Two axes of a gantry find home when a blade on the carriage breaks the light in a fork switch. One design should serve both.

From the carriage's end face, x points out along the travel, y towards the switch's base, and z across the fork, as a left-handed set. The face has two M3 threads at y = 9, z = -9 and -18. The fork's slot is 5 mm wide, centred on z = 0. Its mouth and floor are at y = 27 and 36 on one axis, and at 29 and 38 on the other. It needs at least 3 mm of blade. On the first axis the flag also runs along the guide rail, which fills z = -17 to -2 from y = 27 on.

With the carriage just touching its buffer, the light stands at x = 25 on one axis and 26 on the other. It must be broken at least 10 mm before that, and stay broken up to there. Speed is up to 500 mm/s, and people wipe the area with solvent. 300 a year.

Solvent would lift paint, so the flag is bare 304 sheet, 1.5 mm thick, laser cut, bent once and tumbled. The foot lies on the carriage's end with 3.4 mm holes for the two M3 screws. The blade stands out at z = 0, with 1.75 mm of air on each side in the slot.

The tip reaches to y = 33. That puts 6 mm of blade in one fork and 4 mm in the other, and leaves 3 and 5 mm to their floors. It covers x = 24 to 38, so it breaks the light 13 mm before the buffer's end on one axis and 12 mm on the other, and still covers it at the stop, by 1 and 2 mm. A hard hit that squeezes the buffer further lets the light through again for a moment. Between foot and tip the blade is cut back to y = 19. The foot ends there too, 8 mm short of the guide rail, and the tip passes the rail's side with 1.25 mm of air.

CAD program (build123d, mm):

```python
"""Home flag. The carriage's end face is x = 0, but x runs the other way than in the brief: the blade stands out to x = -38. y and z are the brief's."""

from itertools import product as combinations
from build123d import *

RIGHT = (1, 0, 0)
CUT = Mode.SUBTRACT


def grid(xs, ys, zs):
    """All points with these coordinates; a single number stands for itself."""
    return list(combinations(*[v if isinstance(v, (list, tuple)) else [v] for v in (xs, ys, zs)]))


CLEARANCE = {3: 3.4, 4: 4.5, 5: 5.5, 6: 6.6, 8: 9}
FLAG_T = 1.5
FLAG_REACH = 38
FLAG_SCREWS = grid(0, 9, (-18, -9))


def seats(points, out, sink=0):
    """A place at each point, sunk into the work, with its z axis along out."""
    return [Plane(Vector(p) - Vector(out) * sink, z_dir=out).location for p in points]


def block(x, y, z, mode=Mode.ADD):
    with Locations((min(x), min(y), min(z))):
        Box(abs(x[1] - x[0]), abs(y[1] - y[0]), abs(z[1] - z[0]), align=Align.MIN, mode=mode)


def holes(points, out, d, depth):
    with Locations(*seats(points, out)):
        Cylinder(d / 2, depth, align=(Align.CENTER, Align.CENTER, Align.MAX), mode=CUT)


def folded(corners, t, plane, span):
    """Sheet bent at a radius of one thickness. corners: its outer face, turning left; span: along the plane's normal."""
    outer = [Vector(c) for c in corners]
    normals = [(b - a).normalized().rotate(Axis.Z, 90) for a, b in zip(outer, outer[1:])]
    mitres = [normals[0], *[(a + b) / (1 + a.dot(b)) for a, b in zip(normals, normals[1:])], normals[-1]]
    inner, centres = [p + m * t for p, m in zip(outer, mitres)], [p + m * 2 * t for p, m in zip(outer, mitres)][1:-1]
    with BuildSketch(plane.offset(span[0]), mode=Mode.PRIVATE) as section:
        with BuildLine():
            for points, radius in ((outer, 2 * t), (inner, t)):
                start = points[0]
                for centre, before, after in zip(centres, normals, normals[1:]):
                    Line(start, centre - before * radius)
                    RadiusArc(centre - before * radius, start := centre - after * radius, -radius)
                Line(start, points[-1])
            Line(outer[0], inner[0])
            Line(outer[-1], inner[-1])
        make_face()
    extrude(section.sketch, span[1] - span[0], dir=plane.z_dir)


reach = FLAG_REACH

with BuildPart() as piece:
    folded([(0, -22), (0, FLAG_T / 2), (-reach, FLAG_T / 2)], FLAG_T, Plane.XZ, (-33, -4.5))
    block((14 - reach, 0), (19, 33), (-22, 1), CUT)
    holes(FLAG_SCREWS, RIGHT, CLEARANCE[3], FLAG_T)

result = piece.part
```
